When the lid of a laboratory vacuum vessel is set down on the bench, four legs must keep the sample outlets, which reach 15.5 mm below its underside, at least 40 mm clear. Each leg screws square into that flat underside, in an M8 x 1.25 hole tapped 21 mm and drilled 23 mm deep; with the lid on the vessel it hangs beside the glass, which comes no nearer than 17 mm to the leg's axis, and the bench is 162 mm below the underside. The lid weighs 7.5 N and may land on one leg and be slid, which puts about 3 N sideways on the foot; drips of water, alcohols, ethyl acetate, hexane or dichloromethane may touch it at 15 to 40 °C, and 4,000 legs are needed a year.

Outlets 15.5 mm below the lid plus 40 mm of clearance call for at least 55.5 mm of leg. At 60 mm the outlets hang 44.5 mm off the bench.

The leg is turned from 11 mm ground PP rod, which bears brief wetting by these solvents. Keeping the rod's own diameter means that only the two ends are cut. It also leaves a shoulder 1.5 mm wide round the M8 hole, which seats flat on the lid and holds the leg square.

The stud is 19 mm long, so it ends 2 mm short of the full thread and the shoulder always lands first. Its long engagement spreads the load over soft plastic threads. A relief 2 mm long and 6.2 mm across lets the threading tool run out before the shoulder. This is the weakest section: 3 N x 60 mm on 23.4 mm³ gives about 8 MPa, well within what PP carries.

The model, in FreeCAD:

```python
"""Leg."""

import FreeCAD as App
import Part
from FreeCAD import Vector

LEG_D = 11
LEG_L = 60
LEG_STUD = (8, 1.25, 6.2, 2, 19)  # d, pitch, neck, relief, length
BREAK = 0.5  # chamfer on turned edges


def turned(*outline):
    """The round body of an outline of (diameter, z)."""
    points = [Vector(d / 2, 0, z) for d, z in outline]
    profile = Part.Face(Part.makePolygon(points + points[:1]))
    return profile.revolve(Vector(0, 0, 0), Vector(0, 0, 1), 360)


def stud_outline(stud):
    """A threaded stud with its relief, from the shoulder at z = 0 up to the axis."""
    d, pitch, neck, relief, length = stud
    lead = 0.7 * pitch
    return [(neck, 0), (neck, relief), (d, relief), (d, length - lead), (d - 2 * lead, length), (0, length)]


result = turned((0, -LEG_L), (LEG_D - 2 * BREAK, -LEG_L), (LEG_D, BREAK - LEG_L), (LEG_D, 0), *stud_outline(LEG_STUD))
Part.show(result)
```
